- Four posts carry the sheet-metal housing of a bench instrument. This part goes between the top of a post and the housing's underside.
- Datum: the housing's underside, on the post's axis.
- Post: 14 mm diameter, its flat end 1.5 mm below the datum, with an M6 thread in its centre.
- Housing: 1.9 mm aluminium with a 6.6 mm hole on the axis. An M6 screw from above pulls it down with about 6 kN. The sheet is flat for 15 mm round the axis.
- The part must centre itself on the post and spread the clamping force beyond the post's end.
- It is in plain view and gets wiped and splashed.
- Quantity: 1,600 a year.

A post end alone would press the soft sheet over a ring of about 13 mm outside and 6.6 inside, some 98 mm². At 6 kN that is 61 MPa. A collar 25 mm across offers 457 mm², 13 MPa if the load spread evenly, and still lies within the flat 15 mm radius.

It is turned from stainless 303, which needs no coating where it is splashed and wiped.

The collar is 3 mm thick, with a recess 14.1 mm across and 1.5 deep on the post's side. The recess leaves the required 1.5 mm floor between post and sheet, and its 0.05 mm of radial play centres the collar. A 0.3 mm lead-in helps it over the post. The 6.6 mm bore passes the screw. The visible outer edge has a 0.5 mm chamfer, so a cloth doesn't catch.

The model, in build123d:

```python
"""Collar, drawn upside down: z = 0 is the housing's underside, and z points down to the post."""

import math
from build123d import *

LEAD, SMALL_LEAD = 0.5, 0.3  # chamfer of the outer edge, and lead-in of the recess
REAM_STOCK = 0.2
PASS = {3: 3.4, 4: 4.5, 5: 5.5, 6: 6.6}  # clearance holes
COLLAR_D = 25
COLLAR_T = 3
COLLAR_FLOOR = 1.5
COLLAR_SEAT = 14.1
Z = Vector(0, 0, 1)
CUT = Mode.SUBTRACT


def turned(profile, at=(0, 0, 0), way=Z, mode=Mode.ADD):
    """Revolves (radius, length) points about the line from at along way."""
    frame = Plane(at, z_dir=way)
    with BuildSketch(Plane(at, x_dir=frame.x_dir, z_dir=-frame.y_dir)) as section:
        with BuildLine():
            Polyline(*profile, close=True)
        make_face()
    revolve(section.sketch, Axis(at, way), mode=mode)


def point(d):
    """Length of a 118 degree drill's point."""
    return d / 2 / math.tan(math.radians(59))


def seat(d, at, way, depth, lead=LEAD, end="flat"):
    """A bore with a lead-in, which ends flat, in the pilot hole beyond the reamer's reach, or in a second lead-in."""
    r, pilot = d / 2, round(d - REAM_STOCK, 1)
    far = {"flat": [(r, depth), (0, depth)], "reamed": [(r, depth), (pilot / 2, depth), (pilot / 2, depth + 1), (0, depth + 1 + point(pilot))],
           "lead": [(r, depth - lead), (r + lead, depth), (0, depth)]}[end]
    turned([(0, 0), (r + lead, 0), (r, lead), *far], at, way, CUT)


bore = PASS[6]

with BuildPart() as part:
    turned([(0, 0), (COLLAR_D / 2, 0), (COLLAR_D / 2, COLLAR_T - LEAD), (COLLAR_D / 2 - LEAD, COLLAR_T), (0, COLLAR_T)])
    seat(COLLAR_SEAT, (0, 0, COLLAR_T), -Z, COLLAR_T - COLLAR_FLOOR, lead=SMALL_LEAD)
    Hole(bore / 2)

result = part.part
```
